Two axles carry a greenhouse vehicle on pipe rails. The front one is driven by a chain, the rear one runs free. They hang under the vehicle in dripping water and fertiliser. 60 a year in all.

Positions from the axle's middle:
- Two pillow blocks with 25 mm bores and set screws, at 190 to each side.
- A roller at each end, with a 25 mm bore from 228 to 306. Its hub has an 8 mm cross hole at 239.
- On the front axle, a sprocket with a 25 mm bore and a 6 mm cross hole at 114 to one side.

Loads: 850 N up on each roller, at 275, while turning, if one axle takes all that the drive wheels leave. Drive torque up to 45 N m. Nothing may stick out past the rollers' bores.

All the bores are 25 mm, so the axle can be plain bar with no shoulders. I saw it from ground 304 bar, which fits the bearings as delivered and needs no paint in the wet. Set screws and cross pins locate everything.

Between the bearings the rollers' load makes a constant bending moment of 850 × 85 = 72 N m. On the front axle the drive bends it too, in the level plane. At 45 N m the chain pulls with 45 / 0.0259 = 1,740 N at 125, which makes 1,740 × 65 / 380 × 304 = 90 N m at the sprocket's cross hole. The rollers' push on the pipes can add 45 / 0.042 / 2 × 85 = 46 N m. Together that is √(72² + 136²) = 154 N m.

The weakest section is the 6 mm cross hole. Its section modulus is about 1,534 − 6 × 25² / 6 = 909 mm³, so the stress is 169 MPa before the notch effect of the hole. 304 yields at about 200 MPa, so it stands that as a peak. In steady running the rollers slip on the pipes at about 0.3 × 1,700 × 0.042 = 21 N m. That leaves 106 MPa, or about 210 MPa with the notch. Turn after turn, 304 stands some 240 MPa in dry air, but salty water such as fertiliser takes a third or more off that, which leaves 160 MPa at best. So in 304 the front axle can crack at this hole in time. The bar must be duplex stainless steel 1.4462 instead, ground to the same size. It yields at 450 MPa and stands some 300 MPa turn after turn even in salty water. The 8 mm holes lie outboard, where the moment is under 40 N m.

The drive torque puts 45 / 0.025 = 1,800 N on each end of the sprocket's pin.

The length is 604 mm, so each end stops 4 mm inside its roller's bore. Both axles get all three holes. The rear one does not use the third, but there is only one part to make and stock.

CAD program (FreeCAD, mm):

```python
"""Rail axle."""

import FreeCAD as App
import Part
from FreeCAD import Vector

AXLE_D = 25
AXLE_LENGTH = 604
ROLLER_Y = 228
ROLLER_HUB_LENGTH = 22
CHAIN_Y = 128  # the sprockets' outer face
SPROCKET_PIN_Z = 14
ROLLER_PIN_D, SPROCKET_PIN_D = 8, 6


def rail_axle_holes():
    across = lambda z, d: Part.makeCylinder(d / 2, AXLE_D + 2, Vector(0, -AXLE_D / 2 - 1, z), Vector(0, 1, 0))
    return [across(s * (ROLLER_Y + ROLLER_HUB_LENGTH / 2), ROLLER_PIN_D) for s in (-1, 1)] + [across(SPROCKET_PIN_Z - CHAIN_Y, SPROCKET_PIN_D)]


def make_rail_axle():
    """Both are alike; only the front one takes a sprocket."""
    axle = Part.makeCylinder(AXLE_D / 2, AXLE_LENGTH, Vector(0, 0, -AXLE_LENGTH / 2))
    return axle.cut(rail_axle_holes())


result = make_rail_axle()
Part.show(result)
```
